On top of a prosthetic shin's frame sits the socket adapter, which bears the wearer. Around it we need a part that carries only the covers. Origin: the adapter's axis, on the frame's deck; rear is +y.

- Deck: two 3 mm dowels at (±23, -5), standing 3.5 high; M3 threads at (±19.5, 0) and (0, 20).
- Adapter: four arms in a cross, 14 wide, with round tips about (±19, ±19) and 12 mm radii in the crotches. It has no dowels of its own and must be placed sideways by this part.
- Shell lugs, from below: M3 at (±30.3, 11.5) and (±30.3, 19).
- Cap, from above: M3 screws at (±27.5, 0) and (0, 36), with their posts standing at height 3.

Loads are the gasket's squeeze and knocks on the covers. The cap keeps it dry. 200 a year.

Everything here lies in one plane, so a flat plate does it: 3 mm 7075-T6, cut from sheet by laser, with all holes drilled in one jig.

The plate's inner edge follows the adapter's arms with 0.2 mm of play. That centres the adapter while its load goes straight into the deck. Outside the rear arms the plate is still 5.9 mm wide, enough for covers.

The dowel holes are 3.15 mm, so the plate slips over both dowels without a fight. The screws into the deck and the lugs are countersunk. Their heads go 1.7 mm deep and lie flush.

The cap's three screws thread into the plate itself, nearly six turns of M3. For the rear one the plate reaches back to y 41, past the deck.

The part in CadQuery (millimetres):

```python
"""Top plate. It carries cap and covers only, and lies round the pyramid's arms, which it places."""

import math
import cadquery as cq

SUNK = {3: 6.8, 5: 11.2, 8: 18.1}  # countersinks for ISO 10642
LUGS = [(30.3, 11.5), (30.3, 19)]
CAP_SCREWS = [(-27.5, 0), (27.5, 0), (0, 36)]
FLANGE_BOLT = 19
EAR_R = 7
CROTCH_R = 12
EAR_PLAY = 0.2
TOP_T = 3
TOP_PLAN = [(32, -8.5, 3), (35, 10, 10), (33.9, 22, 4), (25, 32, 6), (5, 41, 8)]
TOP_SCREWS = [(-19.5, 0), (19.5, 0), (0, 20)]
DOWELS = [(-23, -5), (23, -5)]
DOWEL_HOLE = 3.15  # in the top plate, which slips over both dowels


def both_sides(right):
    """The corners of a symmetric outline, from those of its right half."""
    return right + [(-a, *rest) for a, *rest in right[::-1]]


def rounded(corners, thickness):
    """A plate through corners (a, b, radius), rounded at each of them."""
    body = cq.Workplane("XY").polyline([c[:2] for c in corners]).close().extrude(thickness)
    for a, b, radius in corners:
        corner = cq.selectors.NearestToPointSelector((a, b, thickness / 2))
        body = body.edges(corner).fillet(radius)
    return body


def flange(thickness, grow=0.0):
    width = 2 * (EAR_R + grow)
    length = 2 * FLANGE_BOLT * math.sqrt(2) + width
    arms = (
        cq.Workplane("XY")
        .slot2D(length, width, 45)
        .extrude(thickness)
        .union(cq.Workplane("XY").slot2D(length, width, -45).extrude(thickness))
    )
    reach = 2 * EAR_R
    crotches = cq.selectors.BoxSelector((-reach, -reach, -1), (reach, reach, thickness + 1))
    return arms.edges("|Z").edges(crotches).fillet(CROTCH_R - grow)


result = (
    rounded(both_sides(TOP_PLAN), TOP_T)
    .cut(flange(TOP_T, grow=EAR_PLAY))
    .faces(">Z")
    .workplane(origin=(0, 0, TOP_T))
    .pushPoints(DOWELS)
    .hole(DOWEL_HOLE)
    .pushPoints(CAP_SCREWS)
    .hole(3)
    .pushPoints(both_sides(LUGS) + TOP_SCREWS)
    .cskHole(3.4, SUNK[3], 90)
)
```
